The nose end of a drone's flat centre frame is open between its two decks, and electronics lie just behind. This part closes it against grass, dust and fingers.

Datum: frame centreline, x right, y aft.

- Gap between the decks: 49 mm.
- Three round spacers of 6 mm diameter stand in the gap at (−75, −181), (0, −175) and (75, −181) mm. They are fitted first.
- The decks' front edge runs from y = −186.5 at the centre to −197.6 at x = ±97. The wall stays behind it.
- Arm stops of 6 mm diameter stand at (±107, −194) and must stay free.
- It carries no flight load.
- 100 a year, with no money for a mould.

Without a mould, a thin curved wall with three columns is a job for powder printing, and PA12 is tough enough for knocks. No load passes through it, so the wall is 1.5 mm thick.

It bows along the decks' front edge and stays 3 to 4 mm behind it, where the decks protect it. It ends at x = ±97, clear of the arm stops.

The spacers do the fastening. Three columns, 10 mm outside with a 6.6 mm bore, drop over them, and the upper deck shuts the wall in, so it needs no screws of its own. The 0.6 mm of play covers the print's tolerance across three places. A 4 mm web joins each column to the wall, which stands about 2 mm in front. The part is one outline, 48.6 mm high. A powder print of this size can come out 0.3 mm too tall; at the full 49 mm it would then hold the upper deck off the spacers and take their screws' clamping load. With 0.4 mm of play in height, even such a print stays 0.1 mm clear. The slit that this leaves is about 1% of the opening, so little dust gets through.

The part in build123d (millimetres):

```python
"""Front wall."""

from build123d import *

FRAME_GAP = 49
HEIGHT_PLAY = 0.4  # a print that comes out tall must not hold the upper deck off the spacers
SPACER_D = 6
FRONT_COLUMNS = [(-75, -181), (0, -175), (75, -181)]
WALL, COLUMN_D, COLUMN_BORE, COLUMN_WEB, WALL_MIDDLE, WALL_END = 1.5, 10, SPACER_D + 0.6, (4, 8), -182.5, (97, -193)

with BuildPart() as wall:
    with BuildSketch():
        with BuildLine(mode=Mode.PRIVATE) as bow:
            ThreePointArc((-WALL_END[0], WALL_END[1]), (0, WALL_MIDDLE), WALL_END)
        SlotArc(bow.wire(), WALL)
        with Locations(*FRONT_COLUMNS):
            Circle(COLUMN_D / 2)
            Rectangle(*COLUMN_WEB, align=(Align.CENTER, Align.MAX))
    extrude(amount=FRAME_GAP - HEIGHT_PLAY)
    with Locations(*FRONT_COLUMNS):
        Hole(COLUMN_BORE / 2)

result = wall.part
```
